This arm joins the base of a folding monitor stand to its upper arm, indoors, next to matt silver laptops. Measured from the base hinge axis, it turns in a window 88 mm wide with 5.4 mm of room round the axis, and takes from each side a spring sleeve 26 mm long with collars of up to 7.58 mm, which together hold 4.2 N m. The elbow axis is 111 mm along and 3 mm to the back. There the upper arm has a knuckle 54 mm wide and of 5 mm radius, held from each side by a knurled shaft head of 6.08 × 12 mm and covered by a 7 mm plug, 2.4 mm long. Opened straight, the upper arm's end butts on this arm level with the elbow axis; folded through 180°, its flat back lies 2 mm behind that axis. Bending at the elbow reaches 8 N m. Yearly need: 20,000.

The section is the same across the whole width, so the arm is an extrusion in 6061-T6, sawn to 87 mm, forked, bored from both sides and anodised. It is 10 mm thick, which leaves 1.25 mm of wall round the 7.5 mm sleeve seats, each 27 mm deep.

At the elbow a 55 mm fork clears the knuckle by 0.5 mm at each side and leaves two ears 16 mm wide. At their 6 mm bores, 8 N m gives about 19 MPa, far below the alloy's yield.

The ears stand 3 mm proud of the back, because the axis lies 3 mm behind the arm's middle. Between them the back is milled flat, so that the upper arm can lie on it. A notch 8 mm deep clears the knuckle, with 1.4 mm of metal left in front to cover it. The square end is the stop for the straight position. The last 16 mm of the front is stepped back 1.2 mm as a band.

The part in CadQuery (millimetres):

```python
"""Lower arm. Its foot is the inner member of the base hinge; its two ears are the outer member of the elbow."""

import cadquery as cq

CORNER_R = 2.8  # milled inside corners
ARM_W, ARM_EDGE, SIDE_GAP, DIE_R = 87, 0.8, 0.5, 0.4
LOWER_L, BAND_L, BAND_DEPTH = 111, 16, 1.2
UPPER_T = 6
KNUCKLE_R, KNUCKLE_GAP, TONGUE_W = 5, 0.4, 54
EAR_TAIL = 10
NOTCH_L = 8
SEAT_D = 7.5
SEAT_DEPTH = 27
BORE_D = 6
CAP_D = 7
CAP_L = 0.6
BARB_L = 1.8
FORK_W = TONGUE_W + 2 * SIDE_GAP
ELBOW_Y = UPPER_T / 2  # this far behind the lower arm's middle, the arms fold back to back
EAR_L = EAR_TAIL + KNUCKLE_R
BAND_Z = LOWER_L - BAND_L


def fork_cuts(width, axis):
    """The bores for the shafts and the seats for their caps, in both cheeks of a hinge's outer member."""
    return (
        cq.Workplane("YZ", origin=(width / 2, 0, 0))
        .moveTo(*axis).circle(BORE_D / 2).extrude(-width / 2)
        .moveTo(*axis).circle(CAP_D / 2).extrude(-(CAP_L + BARB_L))
        .mirror("YZ", union=True)
    )


def seat_cuts(width, axis):
    """The seats for the sleeves in both sides of a hinge's inner member."""
    return (
        cq.Workplane("YZ", origin=(width / 2, 0, 0))
        .moveTo(*axis).circle(SEAT_D / 2).extrude(-SEAT_DEPTH)
        .mirror("YZ", union=True)
    )


def edge_cuts(y, start, end):
    """Chamfers along both edges of an arm's front."""
    return (
        cq.Workplane("XY", origin=(0, 0, start))
        .pushPoints([(-ARM_W / 2, y), (ARM_W / 2, y)])
        .polygon(4, 2 * ARM_EDGE)
        .extrude(end - start)
    )


def lower_blank():
    """The arm's full width, with the corner radii of an extrusion die."""
    r = KNUCKLE_R
    ears = (
        cq.Workplane("YZ")
        .center(ELBOW_Y, LOWER_L - EAR_TAIL / 2)
        .slot2D(EAR_TAIL + 2 * r, 2 * r, 90)
        .extrude(ARM_W / 2, both=True)
    )
    corners = cq.selectors.BoxSelector((-1, -r - 1, BAND_Z - 1), (1, r + 1, LOWER_L + 1))
    return (
        cq.Workplane("YZ")
        .moveTo(-r, 0)
        .threePointArc((0, -r), (r, 0))
        .lineTo(r, LOWER_L)
        .lineTo(BAND_DEPTH - r, LOWER_L)
        .lineTo(BAND_DEPTH - r, BAND_Z + BAND_DEPTH)
        .lineTo(-r, BAND_Z)
        .close()
        .extrude(ARM_W / 2, both=True)
        .union(ears)
        .edges("|X")
        .edges(corners)
        .fillet(DIE_R)
    )


# room for the upper arm's knuckle
notch = (
    cq.Workplane("XZ", origin=(0, ELBOW_Y - KNUCKLE_R - KNUCKLE_GAP, LOWER_L))
    .rect(FORK_W, 2 * NOTCH_L)
    .extrude(-3 * KNUCKLE_R)
    .edges("|Y")
    .fillet(CORNER_R)
)

# the back is flat between the ears
back = (
    cq.Workplane("XZ", origin=(0, KNUCKLE_R, LOWER_L))
    .rect(FORK_W, 2 * EAR_L)
    .extrude(-KNUCKLE_R)
)

result = (
    lower_blank()
    .cut(notch)
    .cut(back)
    .cut(edge_cuts(-KNUCKLE_R, -KNUCKLE_R, LOWER_L))
    .cut(edge_cuts(BAND_DEPTH - KNUCKLE_R, BAND_Z + BAND_DEPTH / 2, LOWER_L))
    .cut(fork_cuts(ARM_W, (ELBOW_Y, LOWER_L)))
    .cut(seat_cuts(ARM_W, (0, 0)))
)
```
